- Closes one circuit of balls in a ball nut: it lifts each ball out of the screw's groove, over the crest and back into the groove one turn behind. Three a nut, 60,000 a year.
- Datum: the screw's axis, with this part's own axis pointing radially outward.
- Balls: 2.381 mm, on a 12.3 mm circle. Screw: 12 mm, 4 mm lead, right hand.
- Nut: a round window of 8 mm through the wall, bore 12.3 mm, outside 21.99 mm. Nothing may stand past the outside, which slides into a bracket.
- Beside the window the nut's ball groove runs on unused, one turn apart on either side.
- It goes in from the bore, must not turn, and must not work outward.
- Balls pass at up to 600 rpm, greased.

The balls strike this part thousands of times a minute, so it is acetal: slippery, quiet and easily moulded with a curved channel.

The channel is S-shaped. Its centre line rises by 1.25 mm and comes back by one 4 mm lead within 64° of turn. A ball on that line clears the screw's crest by 0.2 mm. The channel is 2.6 mm wide for a 2.381 mm ball, and about 1.7 mm of plastic remains above it at the thinnest.

The plug is 8.09 mm in diameter, a 0.09 mm press in the window. Its outer end follows the nut's curve 0.4 mm below the surface, so it cannot catch in the bracket. A shallow dimple marks its middle.

Two wings of 1.18 mm radius reach 4.9 mm out from the plug's axis into the unused groove. They set its angle and, being too wide for the window, stop it from moving outward. The mould parts toward the bore, where a core forms the channel.

CAD program (build123d, mm):

```python
"""Deflector. On the screw's axis, its plug along +x. Two wings lie in the nut's idle groove: they clock it and keep it in."""

import math
from functools import cache
from build123d import *

LEAD_IN = 0.3
LEAD = 4.0
BALL_CIRCLE_D = 12.3
BARREL_D = 21.99
NUT_BORE = 12.3
WINDOW_D = 8.0
DEFLECTOR_SUNK = 0.4
DIMPLE_D, DIMPLE_DEPTH = 2.6, 0.2
DEFLECTOR_OVER = 0.09  # interference on the diameter
RETURN_ANGLE, RETURN_LIFT, CHANNEL_R = 64.0, 1.25, 1.3
WING_R, WING_REACH = 1.18, 4.9
BALL_R = BALL_CIRCLE_D / 2
ON_BASE = (Align.CENTER, Align.CENTER, Align.MIN)


def polar(r, degrees):
    return r * math.cos(math.radians(degrees)), r * math.sin(math.radians(degrees))


def radial(degrees, z, r=0.0):
    """A plane at radius r and height z that looks outward."""
    return Plane((*polar(r, degrees), z), x_dir=(0, 0, 1), z_dir=(*polar(1, degrees), 0))


def helical(section, turns=1.0):
    """Sweeps a section (x the radius, y along the axis) up the right-hand helix that starts on +x at z = 0."""
    with BuildPart() as coil:
        with BuildLine() as path:
            Helix(LEAD, LEAD * turns, BALL_R)
        with BuildSketch(Plane.XZ):
            add(section)
        sweep(path=path.line, is_frenet=True)
    return coil.part


def track(degrees, lift=RETURN_LIFT):
    """The balls' centre line in one circuit, whose deflector lies on +x at z = 0: a turn of the helix, then back over the crest."""
    angle = (degrees + 180) % 360 - 180
    t = min(max(angle / RETURN_ANGLE + 0.5, 0), 1)
    crossed = t**3 * (10 - 15 * t + 6 * t * t)
    return Vector(*polar(BALL_R + lift * math.sin(math.pi * t) ** 2, angle), LEAD * (angle / 360 + 0.5 - crossed))


@cache
def return_channel():
    """The S-shaped way through a deflector, open toward the screw."""
    sections = []
    for angle in range(-44, 45, 4):
        way = (track(angle + 0.1) - track(angle - 0.1)).normalized()
        level = Vector(0, way.Y, way.Z)
        with BuildSketch(Plane(track(angle), x_dir=Vector(1, 0, 0).cross(level), z_dir=level)) as section:
            with BuildLine():
                roof = CHANNEL_R / level.length
                Spline(*[(CHANNEL_R * math.cos(math.radians(a)), roof * math.sin(math.radians(a))) for a in range(0, 181, 30)], tangents=((0, 1), (0, -1)))
                Polyline((CHANNEL_R, 0), (CHANNEL_R + 0.05, -2.5), (-CHANNEL_R - 0.05, -2.5), (-CHANNEL_R, 0))
            make_face()
        sections.append(section.sketch)
    return loft(sections)


with BuildSketch() as wing_section:
    with Locations((BALL_R, 0)):
        Circle(WING_R)
wing = helical(wing_section.sketch, 40 / 360)
with BuildPart() as deflector:
    with Locations(*[Location((0, 0, side * LEAD / 2 + LEAD * start / 360), (0, 0, start)) for side, start in ((1, 20), (-1, -60))]):
        add(wing)
    Box(BARREL_D, 2 * WING_REACH, BARREL_D, mode=Mode.INTERSECT)
    with Locations(radial(0, 0)):
        Cylinder((WINDOW_D + DEFLECTOR_OVER) / 2, BARREL_D, align=ON_BASE)
    Cylinder(BARREL_D / 2 - DEFLECTOR_SUNK, BARREL_D, mode=Mode.INTERSECT)
    chamfer(deflector.faces().sort_by(Axis.X)[-1].edges(), LEAD_IN / 2)
    with Locations(radial(0, 0, BARREL_D / 2 - DEFLECTOR_SUNK - DIMPLE_DEPTH)):
        Cylinder(DIMPLE_D / 2, DIMPLE_DEPTH + 1, align=ON_BASE, mode=Mode.SUBTRACT)
    Cylinder(NUT_BORE / 2, BARREL_D, mode=Mode.SUBTRACT)
    add(return_channel(), mode=Mode.SUBTRACT)

result = deflector.part
```
